Two side plates guard the camera of a small quadcopter. Spacers between them set the width that the camera fits into.

What the spacer must do:

- Hold the plates' inner faces 20 mm apart.
- Take an M2 x 6 button screw at each end, through a 2.2 mm hole in a 2 mm web.
- Keep its threads through repeated repairs, and be easy to hold in the fingers while a screw is driven.
- Weigh as little as possible, and stand damp grass.

Each guard uses two, so 1,000 are needed a year.

A round bar, turned to length and tapped at both ends, does this with one simple piece. It is 7075-T6, anodised against damp.

The length is the camera's 20 mm. A 6 mm screw through a 2 mm web reaches 4 mm into the bar, two diameters of thread. I tap 5.5 mm deep so that the screw never bottoms, and solid metal remains in the middle.

The diameter is 3.5 mm, which leaves 0.65 mm of wall between the M2 thread and the bottom of the knurl, and a seat wider than the 2.2 mm hole. A plain bar this thin slips in the fingers, so the surface has a diamond knurl 0.1 mm deep, stopping 1 mm short of each end. The ends have a 0.1 mm chamfer, small enough to keep most of the seat.

CAD program (CadQuery, mm):

```python
"""Crossbar. Knurled DIN 82 RGV: staggered rings of sunk diamonds."""

from math import radians, tan
import cadquery as cq

M2 = 2.0
M2_PITCH = 0.4
CAGE_GAP = 20.0
BAR_D, BAR_THREAD = 3.5, 5.5           # thread depth
KNURL_TEETH, KNURL_ROWS, KNURL_L, KNURL_DEPTH = 10, 9, 2.0, 0.1   # diamonds round and along a crossbar, their length and depth; a little coarse
END_CHAMFER = 0.1
RUN_OUT = 3                            # pitches of drilled hole past a blind thread


def spacer(diameter, length, thread, pitch, depth):
    """A round spacer tapped at both ends."""
    core, drilled = (thread - pitch) / 2, depth + RUN_OUT * pitch
    hole = (
        cq.Workplane("XZ")
        .polyline([(0, 0), (thread / 2, 0), (thread / 2, depth), (core, depth), (core, drilled),
                   (0, drilled + core / tan(radians(59)))])
        .close()
        .revolve(360, (0, 0, 0), (0, 1, 0))
    )
    return (
        cq.Workplane("XY")
        .circle(diameter / 2)
        .extrude(length)
        .edges("%CIRCLE")
        .chamfer(END_CHAMFER)
        .cut(hole)
        .cut(hole.mirror("XY", (0, 0, length / 2)))
    )


def pyramid(mouth, tip):
    """A solid from the corners of its mouth to its tip."""
    outlines = [mouth] + [[a, b, tip] for a, b in zip(mouth, mouth[1:] + mouth[:1])]
    faces = [cq.Face.makeFromWires(cq.Wire.makePolygon([cq.Vector(*p) for p in points], close=True))
             for points in outlines]
    return cq.Solid.makeSolid(cq.Shell.makeShell(faces))


step, clear = 360 / KNURL_TEETH, 0.01
width = BAR_D * tan(radians(step / 2))
top = BAR_D / 2 + clear
diamond = pyramid(
    [(top, width / 2, 0), (top, 0, KNURL_L / 2), (top, -width / 2, 0), (top, 0, -KNURL_L / 2)],
    (BAR_D / 2 - KNURL_DEPTH, 0, 0),
)
diamonds = [
    diamond.moved(cq.Location((0, 0, CAGE_GAP / 2 + ring * KNURL_L / 2), (0, 0, 1), (k + ring / 2) * step))
    for ring in range(1 - KNURL_ROWS, KNURL_ROWS) for k in range(KNURL_TEETH)
]

bar = spacer(BAR_D, CAGE_GAP, M2, M2_PITCH, BAR_THREAD)
result = bar.cut(cq.Workplane("XY").newObject(diamonds))
```
